This is the link between a robot thumb's first two axes, which cross at right angles. Take the crossing as datum, "up" along the first axis and "out" along the second, towards the thumb.

The first axis's shaft, 5.006 mm, enters 7 mm deep from a face 38 mm up and turns your part with up to 1.6 N m; bending reaches 1.7 N m. The second shaft runs in two flanged bushes, 6 mm outside, 4 mm long, flanges 7.5 mm. Its hub's face is 3 mm out, and its nut's head starts 10.5 mm inwards. The shaft can slide 0.18 mm outwards and 0.08 mm inwards. On it sits a worm wheel, 13.5 mm across and 4 mm wide, its rim chamfered by 0.3 mm, centred 4.2 mm inwards. A gear motor of 8 by 26.5 mm drives it from 8.07 mm beside the shaft, parallel to the first axis, its face 10 mm above the mesh; the worm's cage is 6.6 mm, with an 8 mm foot that a 1.5 mm cross pin locks, 8.4 mm above the mesh. Two 1.4 mm harnesses with plugs cross to the thumb and slide by 12 mm in a slit grommet, which wants a 4 mm hole in a 1.5 mm wall. Beside the hub the thumb's frame swings 30° each way and reaches 17.45 mm from the second axis. 100 a year.

Two bores at right angles and a motor bore at an exact centre distance want one solid piece, so I mill it from 7075 and anodise it black.

The lower end is a housing 12.8 mm long between the thumb's hub and the nut. Both bushes sit in it, with the flanges sunk. Between them a 5 mm slot lets the wheel in from the side. At 4.6 mm its 1.6 mm corners would leave the wheel's rim 0.06 mm of room along the shaft, which slides by 0.18 mm, so the wheel would rub; at 5 mm they leave 0.26 mm. The motor's barrel stands beside it: an 8.02 mm bore that narrows to 6.8 mm, so the worm's cage stops on a shoulder and the motor on the cage. An M2 set screw clamps the motor.

Above is an arm 13 mm thick, which leaves 4 mm of metal on one side of the first shaft's socket. On the other, the recess round the motor's back leaves 1.7 mm over the socket's upper 5 mm, where bending presses hard. For that the recess's edge lies 3.7 mm beside the first axis; at 2.6 mm it would leave only 0.7 mm. It still clears the motor by 0.37 mm, and just clears the lead-in chamfer of the motor's bore. A 1.5 mm cross hole pins that shaft.

The arm reaches out towards the thumb and is hollow, with a 1.5 mm floor. Its underside, 17.8 mm up, clears the thumb's swinging frame by 0.35 mm; at 17.5 mm it would clear it by only 0.05 mm, which the bushes' play all but uses up. I ask the lid's designer to raise the lid's lower edge from 17.5 to 17.8 mm too, so that it stays flush with the arm. The harnesses slide in this chamber. They are laid in through a 2 mm slit, plugs on, and three M2 threads hold a lid that is sunk by 1 mm. The chamber's corners suit a 4 mm cutter.

The part in build123d (millimetres):

```python
"""Thumb bracket. Origin where the axes cross; z up along the first axis (opposition), -x out along the second (side swing)."""

from math import acos, asin, copysign, cos, degrees, radians, sin, tan
from types import SimpleNamespace as Set
from build123d import *

THUMB_OFFSET = 15  # opposition axis to base joint
FLOAT = 0.08
SLIDE = 0.02  # round a piece that is pushed into its seat by hand
LEAD = 0.3  # lead-in chamfers
FAR = 300  # reach of a cut that goes right through
DRIVE_PIN = 1.5
BRACKET_GROMMET = (3.2, 4, 1.5)
MOTOR_D = 8
PITCHES = {1.6: 0.35, 2: 0.4, 2.5: 0.45, 3: 0.5}
FLANGE_ROOM = 0.4  # round a bush's flange, which locates nothing
THUMB_BUSH = Set(d=5, outside=6, length=4, flange=7.5, thick=0.75)
MODULE = 0.6
WORM_PITCH_D = 4
WORM_HELIX = degrees(asin(MODULE / WORM_PITCH_D))
AXIAL_MODULE = MODULE / cos(radians(WORM_HELIX))
CAGE = Set(d=6.6, bore=5.5, seat=5.7, foot=4.6, floor=2.8, pad=3.85, end=4.6, flat=1.7, open=6, step=(1, 2))  # foot, open: back from the mesh to its thick end and to the end of its flat; pad: where the nose bears; flat: from the axis
CAGE_PIN = (MOTOR_D / 2, -8.4)  # lies half in the cage's foot and half in the housing: it takes the worm's thrust both ways, clocks the cage, and wedges it into its saddle
TEETH = 20
WHEEL_W = 4
CENTRES = (TEETH * AXIAL_MODULE + WORM_PITCH_D) / 2
BARREL_R = 4.7
WORM_ROOM = 6.8
SLOT = WHEEL_W / 2 + 0.05  # half the wheel's width and a little room; its slot is cut 0.45 wider on each side, so that its round corners clear the rim when the shaft slides
STEM = 12
SHAFT = Set(d=5, sunk=7, cross=3.5, gap=0.3, wheel=5.2, thread=(11.4, 12.2), flange=13.5, end=15.9)  # along it, from the face of the hub that it drives; thread: its relief
CLUTCH_NUT = Set(pilot=4, start=8.35, thread=11.9, head=7, flats=6, play=0.18)  # play: under its head, which stands where the slipping torque puts it
MOUNT_HALF = 9
CLAMP_AT = 12.5
ROOT_SLOT_END, ROOT_SLOT_FLOOR, ROOT_SLOT_R = 7.2, 5.9, 1.6
ARM_TOP, ARM_HALF, ARM_FOOT, ARM_BARREL = 38, 6.5, 17.8, 33  # foot: the arm's underside, over the thumb's frame, which reaches 17.45
ARM_OUTLINE = [(-25.3, ARM_FOOT, 2), (-25.3, 25, 12), (-21, 34.5, 10), (-13, ARM_TOP, 10)]
LID_SCREWS, LID_T, LID_EDGE = ((-16, 20.2), (-13.4, 30.2), (-22, 25.5)), 1, -4
CHAMBER, CHAMBER_HOLE = [(-5.6, 15), (-5.6, 34, 2.1), (-10.6, 34, 2.1), (-10.6, 27.3, 2), (-19.5, 27.3, 2.1), (-19.5, 22.7, 2.1), (-10.6, 22.7, 2), (-10.6, 15)], (-8.1, 31)
LEAD_SLIT = 2  # leads are laid into their holes through slits, with their plugs on


def outline(corners):
    """A face through corners (u, v), or (u, v, radius) where they are rounded."""
    spots, ends = [Vector(*c[:2]) for c in corners], []
    for k, (c, p) in enumerate(zip(corners, spots)):
        a, b = (spots[k - 1] - p).normalized(), (spots[(k + 1) % len(spots)] - p).normalized()
        half, r = acos(max(-1, min(1, a.dot(b)))) / 2, c[2] if len(c) > 2 else 0
        ends.append((p + a * (r / tan(half)), p + (a + b).normalized() * (r / sin(half) - r), p + b * (r / tan(half))) if r else (p, p, p))
    return joined(ends)


def joined(arcs):
    edges = []
    for (a, mid, b), (following, _, _) in zip(arcs, arcs[1:] + arcs[:1]):
        if (a - b).length > 1e-6:
            edges.append(Edge.make_three_point_arc(a, mid, b))
        if (following - b).length > 1e-6:
            edges.append(Edge.make_line(b, following))
    return Face(Wire(edges))


def oblong(u0, u1, v0, v1, r=0.0):
    return outline([(u0, v0, r), (u1, v0, r), (u1, v1, r), (u0, v1, r)])


def sketch_plane(axis, level):
    """Sketches across X are drawn in y and z, across Y in x and z, across Z in x and y."""
    return {"X": Plane.YZ.offset(level), "Y": Plane.XZ.offset(-level), "Z": Plane.XY.offset(level)}[axis]


def pad(sketch, axis, start, end, at=Location(), mode=Mode.ADD):
    way = Plane(at).from_local_coords({"X": Axis.X, "Y": Axis.Y, "Z": Axis.Z}[axis].direction) - at.position
    return extrude(at * sketch_plane(axis, min(start, end)).location * sketch, abs(end - start), dir=way, mode=mode, clean=False)


def pocket(sketch, axis, start, end, at=Location()):
    return pad(sketch, axis, start, end, at, Mode.SUBTRACT)


def trim(sketch, axis, at=Location()):
    return pad(sketch, axis, -FAR, FAR, at, Mode.INTERSECT)


def spin(profile, axis="Z", centre=(0, 0), at=Location(), mode=Mode.ADD, arc=360):
    """Revolves corners (along the axis, radius) about the line through centre."""
    place = at * sketch_plane(axis, 0).location * Pos(*centre) * Rot(180 * (axis == "Y"), 0, 0) * Rot(0, 0, 37 if arc == 360 else -arc / 2)
    half = place * Plane.XZ.location * outline([(c[1], c[0], *c[2:]) for c in profile])
    return revolve(half, Axis(place), arc, mode=mode, clean=False)


def bore(d, axis, centre, mouth, end, lead=0.0, at=Location(), tip=False):
    """A hole from its mouth to its end, with a lead-in chamfer; tip: it ends in a drill's point."""
    way = copysign(1, end - mouth)
    rim = [(mouth, d / 2 + lead), (mouth + way * lead, d / 2)] if lead else [(mouth, d / 2)]
    return spin([(mouth, 0), *rim, (end, d / 2), (end + way * 0.18 * d * tip, 0)], axis, centre, at, Mode.SUBTRACT)


def tapped(d, axis, centre, mouth, end, blind=False):
    """A thread at its major diameter; a blind one is drilled three pitches deeper."""
    bore(d, axis, centre, mouth, end)
    if blind:
        bore(d - PITCHES[d], axis, centre, mouth, end + copysign(3 * PITCHES[d], end - mouth), tip=True)


WHEEL_AT = SHAFT.wheel + WHEEL_W / 2
HOUSING_END = SHAFT.flange - CLUTCH_NUT.play + FLOAT - SHAFT.gap
SWING_MOTOR = Pos(STEM - THUMB_OFFSET + WHEEL_AT, CENTRES, 0) * Rot(180, 0, 90)


def bush_seat(bush, axis, centre, mouth, end, gap):
    """A flanged bush's bore from mouth to end. Its flange is sunk until it is just clear of the face that lies a gap before the mouth."""
    floor = mouth + copysign(recess_depth(bush, gap), end - mouth)
    bore(bush.flange + FLANGE_ROOM, axis, centre, mouth, floor)
    bore(bush.outside, axis, centre, floor, end, LEAD)


def recess_depth(bush, gap):
    return bush.thick + FLOAT - gap


def cage_pin_hole(motor):
    bore(DRIVE_PIN, "Y", CAGE_PIN, -FAR, FAR, at=motor)


def shaft_seats(axis, face):
    """Seats of a thumb shaft's two bushes; face: where the hub that it drives lies."""
    bush_seat(THUMB_BUSH, axis, (0, 0), face + SHAFT.gap, face + WHEEL_AT, SHAFT.gap)
    bush_seat(THUMB_BUSH, axis, (0, 0), face + HOUSING_END, face + WHEEL_AT, SHAFT.gap)


def root_motor_bore(motor, mouth):
    """From the motor's end: the worm's cage stands on a shoulder, and the motor on the cage."""
    bore(MOTOR_D + SLIDE, "Z", (0, 0), -mouth, -CAGE.foot, LEAD, motor)
    bore(WORM_ROOM, "Z", (0, 0), -mouth, MOUNT_HALF, at=motor)
    cage_pin_hole(motor)


def set_screw_hole(centre, mouth, motor):
    """Across y, from the far face to the motor that lies at y = motor."""
    way = copysign(1, motor - mouth)
    bore(2.2, "Y", centre, mouth, motor - way * (MOTOR_D / 2 + 4), tip=True)
    tapped(2, "Y", centre, mouth, motor)


face = STEM - THUMB_OFFSET
low, high, wheel = face + SHAFT.gap, face + HOUSING_END, face + WHEEL_AT
with BuildPart() as bracket:
    pad(outline([(low, ARM_FOOT, 3.2), (low, -ARM_HALF), (high, -ARM_HALF), (high, ARM_TOP), *reversed(ARM_OUTLINE)]), "Y", -ARM_HALF, ARM_HALF)
    pad(oblong(wheel - BARREL_R, wheel + BARREL_R, CAGE.foot - 1, ARM_BARREL), "Y", 0, CENTRES + BARREL_R)
    trim(outline([(-ARM_HALF, -ARM_HALF, ARM_HALF), (ARM_HALF, -ARM_HALF, ARM_HALF), (ARM_HALF, CAGE.foot - 1), (20, CAGE.foot - 1), (20, FAR), (-ARM_HALF, FAR)]), "X")
    trim(outline([(-30, -ARM_HALF), (high, -ARM_HALF, 3.5), (high, 20), (-30, 20)]), "Z")
    # drive of the side swing
    pocket(oblong(wheel - SLOT - 0.45, wheel + SLOT + 0.45, -20, ROOT_SLOT_END, ROOT_SLOT_R), "Y", -20, ROOT_SLOT_FLOOR)
    shaft_seats("X", face)
    root_motor_bore(SWING_MOTOR, ARM_BARREL)
    pocket(oblong(wheel - BARREL_R, FAR, 3.7, FAR, 3.2), "Z", ARM_BARREL, ARM_TOP)  # round the motor's back; leaves 1.7 beside the opposition shaft's socket
    set_screw_hole((wheel, CLAMP_AT), -ARM_HALF, CENTRES)
    # socket for the opposition shaft, and the harness's chamber under the lid
    bore(SHAFT.d, "Z", (0, 0), ARM_TOP, ARM_TOP - SHAFT.sunk - 0.7, LEAD, tip=True)
    bore(DRIVE_PIN, "X", (0, ARM_TOP - SHAFT.cross), high, -5.5, tip=True)
    pocket(oblong(-30, LID_EDGE, 10, FAR), "Y", ARM_HALF - LID_T, ARM_HALF)
    pocket(outline(CHAMBER), "Y", 1.5 - ARM_HALF, ARM_HALF)
    bore(BRACKET_GROMMET[1], "Y", CHAMBER_HOLE, 0, -ARM_HALF)
    pocket(Pos(*CHAMBER_HOLE) * oblong(-LEAD_SLIT / 2, LEAD_SLIT / 2, CHAMBER[0][1] - CHAMBER_HOLE[1], 0), "Y", -ARM_HALF, 0)
    for centre in LID_SCREWS:
        tapped(2, "Y", centre, ARM_HALF, ARM_HALF - LID_T - 3.6, blind=True)

result = bracket.part
```
